Four vertical posts steady a lifting platform; each slides 150 mm in a bush at the top of a fixed housing.

The bush must suit:
- a hard-chromed post, 79.5 mm in diameter;
- a housing bore of 100 mm, entered from above, in a body of 130 mm outside diameter;
- a grease nipple in the housing wall, 20 mm below its top;
- a platform part that comes down to 21 mm above the housing.

The platform's lifting cylinders, 1,200 mm apart, may run 11 mm out of step, so the post must be free to lean 9 mrad. Side load is 18 kN per post in an emergency stop. Movement is slow, with swarf in the air and grease at service intervals. Make 80 a year.

Lean, not load, sets the length. The post has 0.5 mm of play, and over a 46 mm bush that allows 0.5 / 46 = 10.9 mrad. A bush 20 mm longer would allow only 7.6 and jam when the cylinders run unevenly.

The short bearing is still lightly loaded: 18 kN on 80 x 40 mm of plain bore is under 6 MPa. Phosphor bronze suits a slow, greased slide against chrome, and is turned from cast tube with bore and seat in one chucking.

The body is 40 mm long and 0.09 mm over the housing's bore. Pressing it in closes the bore, so that is turned to 80.07 mm to end at 80. A flange, 115 x 6 mm, stops it at the housing's top and stays 15 mm below the platform.

A groove 4 mm wide runs round the bore at mid-length. A 3 mm hole leads to it from the nipple, and must face it when the bush is pressed.

The part in CadQuery (millimetres):

```python
"""Guide bush, drawn upside down: z = 0 is the housing's top, and z runs down into the housing."""

import cadquery as cq

POST_D = 80
GUIDE_BUSH_D = 100
GUIDE_BUSH_L = 40
PRESS = 0.09
CLOSE_IN = 0.07


def flanged_bush(bore, outside, length, flange):
    part = (
        cq.Workplane("XY")
        .circle(flange[0] / 2)
        .extrude(-flange[1])
        .union(cq.Workplane("XY").circle((outside + PRESS) / 2).extrude(length))
        .faces(">Z")
        .workplane()
        .hole(bore + CLOSE_IN)
    )
    part = part.faces(">Z").edges().chamfer(1)
    part = part.faces("<Z").edges(cq.selectors.RadiusNthSelector(0)).chamfer(1)
    groove = cq.Workplane("XY", origin=(0, 0, length / 2)).circle((bore + 3) / 2).extrude(2, both=True)
    return part.cut(groove)  # grease groove


# pressed in with this hole at the housing's nipple
nipple_hole = cq.Workplane("XZ", origin=(0, 0, GUIDE_BUSH_L / 2)).circle(3 / 2).extrude(-GUIDE_BUSH_D)

result = flanged_bush(POST_D, GUIDE_BUSH_D, GUIDE_BUSH_L, (115, 6)).cut(nipple_hole)
```
